The front end of a linear module needs a closure over its bearing block. With the base's front face and underside as datums, the base is 135 mm wide and 48.5 mm high and has M3 threads at ±62.5/40 and ±57/8 (across/height); the module's cover, 110 mm wide and 74 mm high, projects 6 mm ahead of that face. Inside, the block reaches 12 mm forward and its screw heads 16 mm. M3 nuts must still slide into the base's side slots, centred 29.5 mm up, and the part sees only knocks and dust; 1,000 a year.

Nothing here carries load, and the shape has to close round a block, a cover and a channel at once. A moulded ABS shell does that in one piece, and 1,000 a year is enough for a simple mould.

The shell is 30 mm long with 2 mm walls, so its hollow clears the screw heads. Its outer walls have 3° of draft, nothing is undercut, and the mould opens straight along the module. The front is slightly crowned with rounded edges.

Four bosses, 14 mm long and joined to the walls, take M3 x 20 screws that enter the base by 6 mm. The heads are sunk in tapered pockets.

The top is cut back 6.6 mm, leaving 0.6 mm before the cover's end. Notches 6 mm high and 10 mm long at the side slots let nuts in with the cap fitted.

The model, in CadQuery:

```python
"""Front cap."""

import math
import cadquery as cq


def pair(y, z):
    return [(-y, z), (y, z)]


def mirrored(half):
    return half + [(-y, *rest) for y, *rest in reversed(half)]


WIDTH = 135
HALF, BEVEL_Z = WIDTH / 2, 44.5
BAND, RELIEF = (12.5, 23), 0.5  # the sunk band along each side
SLOT_Z = 29.5
WING_Z = 78
CORNERS = [(62.5, 40), (57, 8)]
TOP_Z = 74
COVER_FROM = -6
FLAT_Y = 33
SKIRT_Z = 61.5
CAP_L, CAP_CROWN, CAP_ROUND, CAP_CHIN, CAP_DRAFT, CAP_NOTCH, CAP_SEAM_Y, CAP_SEAM_Z = 30, 420, 10, 5, 3, (10, 6), 19, 37.5
CAP_WALL, CAP_BOSS, CAP_SINK = 2, 14, 6.4
CAP_TAPS = [p for c in CORNERS for p in pair(*c)]


def rectangle(width, low, high, radius=0):
    return mirrored([(width / 2, low, radius), (width / 2, high, radius)])


def outline(corners):
    points = [cq.Vector(c[0], c[1]) for c in corners]
    face = cq.Face.makeFromWires(cq.Wire.makePolygon(points, close=True))
    for point, (_, _, radius) in zip(points, corners):
        if radius:
            corner = min(face.Vertices(), key=lambda v: (v.Center() - point).Length)
            face = face.fillet2D(radius, [corner])
    return face.outerWire()


def prism(corners, start, end, taper=0, inset=0):
    """An outline extruded along x."""
    wire = outline(corners)
    if inset:
        wire = wire.offset2D(-inset, "intersection")[0]
    first = wire.moved(cq.Plane.named("YZ", origin=(start, 0, 0)).location)
    if not taper:
        return cq.Workplane(obj=cq.Solid.extrudeLinear(first, [], cq.Vector(end - start, 0, 0)))
    narrowing = abs(end - start) * math.tan(math.radians(taper))
    last = wire.offset2D(-narrowing, "intersection")[0]
    last = last.moved(cq.Plane.named("YZ", origin=(end, 0, 0)).location)
    return cq.Workplane(obj=cq.Solid.makeLoft([first, last]))


def cones(radius1, radius2, start, length):
    """A cone at each screw, running forward from x = start."""
    cone = cq.Solid.makeCone(radius1, radius2, length, cq.Vector(0, 0, 0), cq.Vector(0, 0, -1))
    return (
        cq.Workplane("YZ", origin=(start, 0, 0))
        .pushPoints(CAP_TAPS)
        .eachpoint(lambda loc: cone.moved(loc), useLocalCoordinates=True)
    )


def cap_form(inset):
    """The cap's crowned and rounded shape, so far under its skin."""
    corners = mirrored([(HALF, 0.2, 0), (HALF, BEVEL_Z, 12), (53.5, 70, 0), (FLAT_Y + 1, TOP_Z + 0.3, 0)])
    crown = cq.Workplane("XY", origin=(CAP_CROWN - CAP_L, 0, CAP_SEAM_Z)).sphere(CAP_CROWN - inset)
    return (
        prism(corners, 0, -CAP_L - 1, taper=CAP_DRAFT, inset=inset)
        .intersect(crown)
        .faces("<X").edges("not <Z").fillet(CAP_ROUND - inset)
        .faces("<Z").edges("not >X").fillet(CAP_CHIN - inset)
    )


def cap_outside():
    # the sunk band, the seam above it, and two grooves each below and on top
    relief = prism(rectangle(2 * WIDTH, BAND[0] + RELIEF, BAND[1] - RELIEF), 1, -CAP_L - 1, taper=-1)
    relief = relief.union(prism(rectangle(WIDTH - 22, CAP_SEAM_Z - 0.4, CAP_SEAM_Z + 0.4), -20, -CAP_L - 1))
    low = prism([(CAP_SEAM_Y + y, z, r) for y, z, r in rectangle(1, -1, BAND[0] + 2)], -20, -CAP_L - 1)
    high = prism([(FLAT_Y + 1 + y, z, r) for y, z, r in rectangle(1.2, 63, WING_Z)], 1, -CAP_L - 1, taper=-1)
    for groove in (low, high):
        relief = relief.union(groove).union(groove.mirror("XZ"))
    relief = relief.cut(cap_form(RELIEF))

    sinks = cones(CAP_SINK / 2, CAP_SINK / 2 + 0.3, -CAP_BOSS, CAP_L - CAP_BOSS)
    return cap_form(0).cut(relief).cut(sinks)


def cap_hollow():
    hollow = cap_form(CAP_WALL)

    # screw bosses, joined to the walls
    (y1, z1), (y2, z2) = CORNERS
    upper = prism([(WIDTH, z1 - 4, 0), (WIDTH, z1 + 4, 0), (y1 - 4, z1 + 4, 3.9), (y1 - 4, z1 - 4, 3.9)], 0, -CAP_L, taper=-2)
    lower = prism(
        [(y2 + y, z, r) for y, z, r in mirrored([(1, 0, 0), (1, z2 - 3.8, 0), (3.8, z2 - 1.6, 2), (3.8, z2 + 3.8, 3.7)])],
        0, -CAP_L, taper=-2,
    )
    for boss in (upper, lower):
        hollow = hollow.cut(boss).cut(boss.mirror("XZ"))

    # nuts go into the side slot here
    notch = prism(
        [(HALF + y, z, r) for y, z, r in rectangle(12, SLOT_Z - CAP_NOTCH[1] / 2, SLOT_Z + CAP_NOTCH[1] / 2)],
        0, -CAP_NOTCH[0], taper=1,
    )
    hollow = hollow.union(notch).union(notch.mirror("XZ"))

    hollow = hollow.union(prism(rectangle(WIDTH, SKIRT_Z - 0.5, WING_Z), 0, COVER_FROM - 0.6, taper=1))
    return hollow.union(cones(1.9, 1.7, 0, CAP_BOSS))


result = cap_outside().cut(cap_hollow())
```
